A slot runs round the robot's waist so that laser scanners can look out. We need the black inner lining of its rear part, ten a year. Origin: robot centre at floor level, y to the rear.

- Above: deck underside at z 348; M5 screws come down at x ±110, y 345.
- Below: a steel plate's top at z 251.
- Outside: the skirt's inner face, at y 424 in the middle, radius 2,398, then corners of radius 91. Its top is at z 263.
- Scanners hang at x ±244, y 364, each 50 mm square with 5 mm corners and turned 45 degrees. Below z 313 they are round and slimmer, and they end at z 278. The side linings end at the scanners, on the 45 degree lines y = |x| + 117.
- A 40 mm charge socket points rearward at x 0, z 300, its nose ending at y 368. It may stray 2.3 mm.

It goes in after wiring and before the skirt, from behind. It carries only wiping and a hand's touch.

Three surfaces are needed: a floor out to the skirt, a wall, and a lip under the deck. One 3 mm sheet of matt black ABS gives all three when vacuum-formed, and ten a year suits a simple tool. The model shows 3 mm throughout; the wall, drawn 91 mm deep, thins to about 2 mm, which is enough for wiping and a hand's touch.

The floor lies at z 254 to 257, clear of the steel and 6 mm below the skirt's top, so its edge is hidden. It stops 1.5 mm short of the skirt. The wall leans 3 degrees to leave the tool, with bends of 9 and 12 mm. Its 125 mm corners pass at least 18 mm behind the scanners, and the floor 21 mm under them. On the way in, the wall's ends pass the scanners' corners by only 0.8 mm a side; forming strays 0.5 mm.

Both ends are routed at 45 degrees and leave a 4 mm seam behind each scanner, where it hardly shows. The lip has two 7 mm holes for nuts bonded underneath. The socket gets a 46 mm opening, 3 mm clear all round, which covers the stray.

The model, in FreeCAD:

```python
"""Rear slot liner."""

import math
import FreeCAD as App
import Part
from FreeCAD import Vector

SKIN = 3
SKIRT_WALL = 4
SKIRT_HALF = 300
SKIRT_FLAT = 5
REAR_END = (1, 426, 2400, 5, 93, 70, 8)
LINER_CORE, LINER_Y, LINER_FLOOR, LINER_HOLE = (500, 750, 125), -5, 254, 7
LINER_SEAM = 4  # the liner parts behind each of the three low scanners
PORT_GAP = 3  # round what the frame carries through a cover: bends stray 1.1, forming 0.5, stops 0.3, and 15 K add 0.4
DECK_Z = 348
DECK_THICK = 5
DECK_TOP = DECK_Z + DECK_THICK
CHARGE_SOCKET = (0, 40, 22)
INLET_Y = 330
INLET_Z = 300
INLET_NOSE = 38
INLET_PORT, INLET_PORT_AT = CHARGE_SOCKET[1] + 2 * PORT_GAP, (CHARGE_SOCKET[0], INLET_Y + INLET_NOSE, INLET_Z)
LINER_SCREWS = {"Rear": [(-110, 345), (110, 345)]}
LOW_SCANNERS = ((0, -412, 0), (244, 364, 135), (-244, 364, 225))  # x, y, heading
UP = Vector(0, 0, 1)
TAPER = 3


def sin(degrees):
    return math.sin(math.radians(degrees))


def cos(degrees):
    return math.cos(math.radians(degrees))


def line(a, b):
    return Part.LineSegment(a, b).toShape()


def along_skirt(end, s, out=0):
    """The point s along a skirt end from its middle (toward +x), out from the middle of its wall, and the normal there."""
    way, reach, crown, crown_angle, corner, corner_angle, _ = end
    x, y, heading, left = 0, reach, 0, abs(s)
    for radius, size in ((crown, crown_angle), (0, SKIRT_FLAT), (corner, corner_angle), (0, 99)):
        run = min(left, math.radians(size) * radius if radius else size)
        new = heading + math.degrees(run / radius) if radius else heading
        x += radius * (sin(new) - sin(heading)) if radius else run * cos(heading)
        y += radius * (cos(new) - cos(heading)) if radius else -run * sin(heading)
        heading, left = new, left - run
    normal = Vector(math.copysign(sin(heading), s), way * cos(heading), 0)
    return Vector(math.copysign(x, s), way * y, 0) + normal * out, normal


def skirt_stations(end):
    """Where the arcs and flats of a skirt end meet, from one edge to the other."""
    _, _, crown, crown_angle, corner, corner_angle, last = end
    runs = (math.radians(crown_angle) * crown, SKIRT_FLAT, math.radians(corner_angle) * corner, last)
    half = [sum(runs[:k]) for k in range(1, 5)]
    return [-s for s in half[::-1]] + half


def skirt_line(end, out):
    s = skirt_stations(end)
    spans = [[along_skirt(end, v, out)[0] for v in (a, (a + b) / 2, b)] for a, b in zip(s, s[1:])]
    return [Part.Arc(*p).toShape() if k % 2 else line(p[0], p[2]) for k, p in enumerate(spans)]


def inside_skirt(gap):
    """The plan inside the rear skirt end, forward to y = 0."""
    out = -SKIRT_WALL / 2 - gap
    s = skirt_stations(REAR_END)
    left, right = along_skirt(REAR_END, s[0], out)[0], along_skirt(REAR_END, s[-1], out)[0]
    corners = [right, Vector(right.x, 0, 0), Vector(left.x, 0, 0), left]
    return Part.Face(Part.Wire(skirt_line(REAR_END, out) + [line(a, b) for a, b in zip(corners, corners[1:])]))


def liner_line(depth, x, start, stop):
    """The section of the liner's rear wall at x, depth under its outside, from the deck to the floor."""
    floor = LINER_FLOOR + SKIN - depth
    top = floor + DECK_Z - LINER_FLOOR - SKIN
    foot = LINER_Y + (LINER_CORE[1] - 1.9 * depth) / 2

    def bend(radius, z, side):
        """The ends and middle of a bend, from its flat to the wall; side is 1 at the deck and -1 at the floor."""
        y = foot - (z - floor) * math.tan(math.radians(TAPER)) - side * radius / cos(TAPER)
        return [Vector(x, y + side * radius * cos(a), z + side * radius * sin(a)) for a in (90, 45 + TAPER / 2, TAPER)]

    upper = bend(9 - depth, top - (9 - depth), 1)
    lower = bend(12 + depth, floor + 12 + depth, -1)
    return [
        line(Vector(x, start, top), upper[0]),
        Part.Arc(*upper).toShape(),
        line(upper[2], lower[2]),
        Part.Arc(*lower[::-1]).toShape(),
        line(lower[0], Vector(x, stop, floor)),
    ]


def liner_section(x, start, stop):
    """The sheet of the liner's rear wall, cut at x."""
    outside, inside = liner_line(0, x, start, stop), liner_line(SKIN, x, start, stop)
    far_end = line(Vector(x, stop, LINER_FLOOR + SKIN), Vector(x, stop, LINER_FLOOR))
    near_end = line(Vector(x, start, DECK_Z - SKIN), Vector(x, start, DECK_Z))
    return Part.Face(Part.Wire([*outside, far_end, *inside[::-1], near_end]))


def rear_liner():
    """The rear wall and its two corners, with the deck and floor beside them."""
    length, width, corner = LINER_CORE
    x, y = length / 2 - corner, LINER_Y + width / 2 - corner
    right, left = (liner_section(side * x, y + 80, y + 240) for side in (1, -1))
    wall = right.extrude(Vector(-2 * x, 0, 0))
    right_corner = right.revolve(Vector(x, y, 0), Vector(0, 0, -1), 90)
    left_corner = left.revolve(Vector(-x, y, 0), UP, 90)
    return wall.multiFuse([right_corner, left_corner]).removeSplitter()


def liner_seam(x, way):
    """A point on the front (-1) or rear (1) edge of the seam that runs at 45 degrees under a rear scanner."""
    across, along, _ = LOW_SCANNERS[1]
    return Vector(x, along - across + abs(x) + way * LINER_SEAM / 2 / cos(45), 0)


far = SKIRT_HALF + 20
liner = rear_liner().common(inside_skirt(1.5).extrude(UP * DECK_TOP))

seam = Part.makePolygon([liner_seam(x, 1) for x in (-far, 0, far, -far)])
liner = liner.common(Part.Face(seam).extrude(UP * DECK_TOP))

length, width = LINER_CORE[0] - 80, LINER_CORE[1] - 70
opening = Part.makeBox(length, width, DECK_TOP, Vector(-length / 2, LINER_Y - width / 2, 0))
opening = opening.makeFillet(70, [e for e in opening.Edges if abs(e.Length - DECK_TOP) < 1e-6])
screws = [Part.makeCylinder(LINER_HOLE / 2, DECK_TOP, Vector(x, y, 0)) for x, y in LINER_SCREWS["Rear"]]
port = Part.makeCylinder(INLET_PORT / 2, 20, Vector(*INLET_PORT_AT) - Vector(0, 10, 0), Vector(0, 1, 0))
for tool in (opening, *screws, port):
    liner = liner.cut(tool)

result = liner.removeSplitter()
Part.show(result)
```
